Tray on which a 3.7 kg bench shaker stands. Points are x/y/z in mm, right, back and up from the drive axis at bench level.
- Feet: 16 across, 5 high, at ±58/52 and ±68/-118.
- Chassis: underside at z 27, M4 threads at ±72/38 and ±72/-50.
- Upper housing: 196 wide inside, 191 at the rear, y -153 to 69. Its edge is level at z 64, falling forward from y -86 at 45° to z 9. Bosses end at ±83/53/64 and ±87/-106/36.
- From below, fitters reach the belt on pulleys of 60 mm at 0/0 and 18 mm at 62/0, and screws at 62/±26. A hatch plate screws on at -29/±29 and 74/±19.5.
- Rear, at z 19: snap-in switch, 19.8 x 12.9, for panels of 2 to 3 mm, at x -57; 8 mm socket at x -31.
- Let in cooling air, not drips.
- 2,000 a year; one large tool.

Chassis, housing, switch and socket all fix to this tray, at different heights. Moulded ABS brings every seat into one piece. The wall is 2.5 mm, which also suits the snap-in switch.

Eight pillars rise from the floor: four to the chassis at z 27, four to the housing's bosses. They are hollow from below with walls of 1.9 mm, so there are no thick lumps to sink, and the screws go up inside them.

Air enters by eight slots in each side, 3.5 x 20 mm. The side walls stand inside the housing's edge, so water running down the housing drips off in front of the slots. The rim also rises 1 mm past the seam, inside the housing. Only the slots and the rear openings need slides in the mould.

The belt opening follows both pulleys at radii of 36 and 18 mm. That leaves 6 mm round the large pulley and 9 mm round the small one for fitting the belt. Two 5 mm holes admit a key to the tensioning screws.

The part in CadQuery (millimetres):

```python
"""Base."""

import math
import cadquery as cq

WALL = 2.5
HALF_W, SPLAY, REAR_Y, NOSE_Y = 102.5, 3, 73, -156  # the sides draw in by SPLAY toward the rear
BOW_R = 210
REAR_R = 22
FRONT_R = 28
TOP_Z, SEAM_Z, CHIN_Z, FOOT_H = 80, 64, 9, 5
BASE_DRAFT = 1
SEAM_KNEE_Y, SEAM_R = -86, 32  # from here the seam falls at 45 degrees to the chin
BASE_INSET, BASE_EDGE_R, LAP = 5.6, 4, 1
FLOOR_Z = FOOT_H + WALL
VENT_Y, VENT_PITCH, VENT_W, VENT_H = -50, 7.5, 3.5, 20
VENT_FEET = (41, 41, 41, 40, 37, 31, 24, 16.5)  # the same on the right side
CASE_SCREWS = [(s * x, y, z) for x, y, z in ((83, 53, 64), (87, -106, 36)) for s in (-1, 1)]
SWITCH_X, SOCKET_X, INLET_Z = -57, -31, 19  # in the rear wall
HATCH_R = 36
HATCH_END_R = 18
CHASSIS_Z = 27
CHASSIS_SCREWS = [(s * 72, y) for y in (38, -50) for s in (-1, 1)]
MOTOR_X = 62
BRACKET_HOLES = 52
HATCH_SCREWS = [(x, s * y) for x, y in ((-29, 29), (MOTOR_X + 12, 19.5)) for s in (1, -1)]


def tan(degrees):
    return math.tan(math.radians(degrees))


def pair(x, y, span, along):
    return [(x + s * span / 2, y) if along == "x" else (x, y + s * span / 2) for s in (-1, 1)]


BRACKET_SCREWS = pair(MOTOR_X, 0, BRACKET_HOLES, "y")


def bowed(half_w, rear, nose, bow_r, rear_r, front_r, splay=0):
    """An outline with a straight back and a bowed front."""
    side = nose + bow_r - math.sqrt(bow_r**2 - half_w**2)
    return (
        cq.Sketch()
        .segment((half_w, side), (half_w - splay, rear))
        .segment((half_w - splay, rear), (splay - half_w, rear))
        .segment((splay - half_w, rear), (-half_w, side))
        .arc((-half_w, side), (0, nose), (half_w, side))
        .assemble()
        .vertices(">Y")
        .fillet(rear_r)
        .reset()
        .vertices("<Y")
        .fillet(front_r)
        .reset()
    )


def plan(inset):
    return bowed(HALF_W - inset, REAR_Y - inset, NOSE_Y + inset, BOW_R - inset, REAR_R - inset, FRONT_R - inset, SPLAY)


def belt_shape(big_r, small_r):
    """The outline round the drive shaft and the motor shaft."""
    sin = (big_r - small_r) / MOTOR_X
    cos = math.sqrt(1 - sin**2)
    a, b = (big_r * sin, big_r * cos), (MOTOR_X + small_r * sin, small_r * cos)
    return (
        cq.Workplane("XY", origin=(0, 0, FOOT_H))
        .moveTo(*a)
        .threePointArc((-big_r, 0), (a[0], -a[1]))
        .lineTo(b[0], -b[1])
        .threePointArc((MOTOR_X + small_r, 0), b)
        .close()
    )


def under(line, radii):
    """All that lies under a side view's line of (y, z) points with rounded corners."""
    points = [(line[-1][0], -80), (line[0][0], -80), *line]
    side_view = cq.Sketch().polygon([*points, points[0]])
    for corner, r in zip(line[1:], radii):
        side_view = side_view.vertices(cq.selectors.NearestToPointSelector((*corner, 0))).fillet(r).reset()
    return cq.Workplane("YZ", origin=(-160, 0, 0)).placeSketch(side_view).extrude(320)


def below_seam(rise=0):
    seam, chin = SEAM_Z + rise, CHIN_Z + rise
    return under([(130, seam), (SEAM_KNEE_Y, seam), (SEAM_KNEE_Y - seam + chin, chin), (-210, chin)], [SEAM_R, 12])


def tub(inset):
    """The base's solid form, so far inside its outer face."""
    return (
        cq.Workplane("XY", origin=(0, 0, TOP_Z))
        .placeSketch(plan(BASE_INSET + inset - (TOP_Z - FOOT_H) * tan(BASE_DRAFT)))
        .extrude(FOOT_H + inset - TOP_Z, taper=BASE_DRAFT)
        .faces("<Z")
        .edges()
        .fillet(BASE_EDGE_R - inset)
    )


def base_pillars():
    return [*CASE_SCREWS, *[(x, y, CHASSIS_Z) for x, y in CHASSIS_SCREWS]]


def cone(x, y, bottom_r, top_r, height):
    """A cone that stands on the underside of the base."""
    return cq.Workplane(obj=cq.Solid.makeCone(bottom_r, top_r, height, cq.Vector(x, y, FOOT_H)))


base = tub(0).cut(tub(WALL)).intersect(below_seam(LAP))

for x, y, top in base_pillars():  # hollow from below, for the screws
    height = top - FOOT_H
    spread = height * tan(0.6)
    base = (
        base.union(cone(x, y, 6 + spread, 6, height))
        .cut(cone(x, y, 4.1 + spread, 4.1, height - WALL))
        .cut(cq.Workplane("XY", origin=(x, y, FOOT_H)).circle(2.2).extrude(height))
    )

for x, y in HATCH_SCREWS:
    base = base.union(cone(x, y, 3.2, 3, 8.5)).cut(cone(x, y, 1.2, 1.1, 6.8))

base = (
    base.edges("%CIRCLE")
    .filter(lambda e: e.IsClosed() and abs(e.Center().z - FLOOR_Z) < 1e-3 and abs(e.Center().x) < 80)
    .fillet(1)
)

hatch = (
    belt_shape(HATCH_R, HATCH_END_R)
    .pushPoints(BRACKET_SCREWS)  # a key reaches the belt's tensioning screws
    .circle(2.5)
    .extrude(WALL)
)
base = base.cut(hatch)

for side in (-1, 1):
    vents = (
        cq.Workplane("YZ", origin=(side * HALF_W, 0, 0))
        .pushPoints([(VENT_Y - k * VENT_PITCH, z + VENT_H / 2) for k, z in enumerate(VENT_FEET)])
        .slot2D(VENT_H, VENT_W, 90)
        .extrude(-side * 8.7)
    )
    base = base.cut(vents)

inlets = (
    cq.Workplane("XZ", origin=(0, REAR_Y, 0))
    .moveTo(SWITCH_X, INLET_Z)
    .rect(19.8, 12.9)  # cut-out of a 21 x 15 snap-in rocker switch in a wall of 2 to 3
    .moveTo(SOCKET_X, INLET_Z)
    .circle(4.15)
    .extrude(10)
)
base = base.cut(inlets)

result = base
```
